Inside a robot's foot, two cable sockets need a firm seat, so that a fitter can plug the arm's lead in from below. Design that seat; 100 are needed a year.

Coordinates: z up from the foot's underside, on the foot's axis.

- It hangs under a ledge at z = 46, which reaches inward from the Ø140 cavity wall to Ø116. Two M3 threads open downward at x = −61.7, y = ±6.5.
- Socket A is 14 × 10 mm (x by z), centred at x = −31, z = 31. Socket B is 12.7 × 7.4 mm, at x = −51, z = 31.
- Both snap into a panel about 1.5 mm thick. Their mouths face −y and lie at y = 10.5, 5 mm in front of the panel.
- Allow 50 N along +y when a plug is pushed home.
- The cavity is closed and dry.

The sockets want an upright panel and the ledge a level one, so the part is an angle: 1.52 mm sheet of 5052, laser cut and bent once. The outline and both windows come from the same cut, with no tool to pay for.

The level flange is 48 × 29 mm. Only its outer end lies under the ledge, so both Ø3.4 holes sit there and the rest reaches inward to the sockets. The leg hangs down to z = 21. Its windows are 0.2 mm larger than the sockets each way, with 6.4 mm of metal between them and 4.9 mm below the larger one.

A plug pushed with 50 N acts 13.5 mm below the flange and bends the leg with about 36 MPa (50 × 13.5 / 18.5 mm³). The flange, held at its outer end only, twists as well; that is to be tested. The inside bend radius equals the sheet's thickness. The free corners are rounded to 2 mm.

The model, in FreeCAD:

```python
"""Socket bracket."""

import math
import FreeCAD as App
import Part
from FreeCAD import Vector

CLEARANCE = {2: 2.4, 2.5: 2.9, 3: 3.4, 4: 4.5, 5: 5.5, 6: 6.6, 8: 9}
LARGE_BUS = (14, 10)  # a board socket: width, height
CONTROL = (12.7, 7.4)
LEDGE_Z = 46
LEDGE_CIRCLE = 124  # of the threads under the ledge: 6 or more from the wall, so that the tap's chuck passes
BRACKET_SHEET, BRACKET_X, BRACKET_Y, BRACKET_Z, BRACKET_ROUND = 1.52, (-67, -19), (-12, 17), 21, 2  # bent, under the ledge: holds the sockets for the first joint's lead
BRACKET_SCREWS, BRACKET_ANGLES = 3, (174, 186)  # thread, angles on the ledge's circle
PANEL_X = (-31, -51)
PANEL_Z = 31
PANEL_PLAY = 0.2


def bracket_screw_places(z):
    r = LEDGE_CIRCLE / 2
    return [Vector(r * math.cos(math.radians(angle)), r * math.sin(math.radians(angle)), z) for angle in BRACKET_ANGLES]


def make_socket_bracket():
    (left, right), (front, back), t = BRACKET_X, BRACKET_Y, BRACKET_SHEET
    bend_y, bend_z = back - 2 * t, LEDGE_Z - 2 * t  # centre of the bend

    def bend(radius):
        d = radius * math.sqrt(0.5)
        return Part.Arc(Vector(left, bend_y, bend_z + radius),
                        Vector(left, bend_y + d, bend_z + d),
                        Vector(left, bend_y + radius, bend_z)).toShape()

    outer_end = Part.makePolygon([
        Vector(left, bend_y, LEDGE_Z),
        Vector(left, front, LEDGE_Z),
        Vector(left, front, LEDGE_Z - t),
        Vector(left, bend_y, LEDGE_Z - t),
    ])
    lower_end = Part.makePolygon([
        Vector(left, back - t, bend_z),
        Vector(left, back - t, BRACKET_Z),
        Vector(left, back, BRACKET_Z),
        Vector(left, back, bend_z),
    ])
    profile = Part.Wire(outer_end.Edges + [bend(t)] + lower_end.Edges + [bend(2 * t)])
    bracket = Part.Face(profile).extrude(Vector(right - left, 0, 0))

    # the corners of both free ends: the only edges as long as the sheet is thick
    corners = [e for e in bracket.Edges if abs(e.Length - t) < 1e-4]
    bracket = bracket.makeFillet(BRACKET_ROUND, corners)

    for place in bracket_screw_places(LEDGE_Z - 2 * t):
        bracket = bracket.cut(Part.makeCylinder(CLEARANCE[BRACKET_SCREWS] / 2, 4 * t, place))
    for (width, height), x in zip((LARGE_BUS, CONTROL), PANEL_X):
        w, h = width + PANEL_PLAY, height + PANEL_PLAY
        bracket = bracket.cut(Part.makeBox(w, 2 * t, h, Vector(x - w / 2, back - t - t / 2, PANEL_Z - h / 2)))
    return bracket


result = make_socket_bracket()
Part.show(result)
```
